This is the face of the control panel on a laboratory heater: it covers the moulded panel round a switch and two lamps. Datum: centre of the panel's recess, x down the slope, in mm.
- Recess: flat oval, 47.8 along x and 38.3 across.
- Round switch at (8.5, 0): bezel Ø23 on top of the face; its clips allow 0.25 under the bezel. The panel hole below is Ø20.2, with a key slot 2.2 wide that reaches 10.9 from the switch's centre towards −x. The slot must not show.
- Lamps Ø3 at (−3.5, ±10), passing through.
- Wiped with water and 70% ethanol, up to 60 °C.
- 3,000 a year.

Polyester film stands up to ethanol, and a die cuts the outline and all the holes. The switch's clips leave 0.25 mm under the bezel, so that is the thickness of film and adhesive together: 0.20 mm of film on 0.05 mm of adhesive, drawn as one layer.

The oval is 47.5 × 38 mm, 0.15 mm inside the recess all round, so the edge is sheltered from wiping and the film still drops in.

The switch hole is Ø22. Its 11 mm radius just clears the key slot at 10.9 mm, and the bezel at 11.5 mm covers the cut edge by 0.5 mm. The lamp holes are Ø3.2. The narrowest web, between a lamp hole and the switch hole, is √(12² + 10²) − 11 − 1.6 = 3.0 mm, enough to peel and lay without tearing.

The part in CadQuery (millimetres):

```python
"""Overlay."""

import cadquery as cq

OVAL_L, OVAL_W = 47.5, 38
FILM_T, FILM_HOLE = 0.25, 22
SWITCH_X = 8.5
LAMP_X, LAMP_Y, LAMP_HOLE = -3.5, 10, 3.2

result = (
    cq.Workplane("XY")
    .ellipse(OVAL_L / 2, OVAL_W / 2)
    .pushPoints([(LAMP_X, -LAMP_Y), (LAMP_X, LAMP_Y)])
    .circle(LAMP_HOLE / 2)
    .pushPoints([(SWITCH_X, 0)])
    .circle(FILM_HOLE / 2)
    .extrude(FILM_T)
)
```
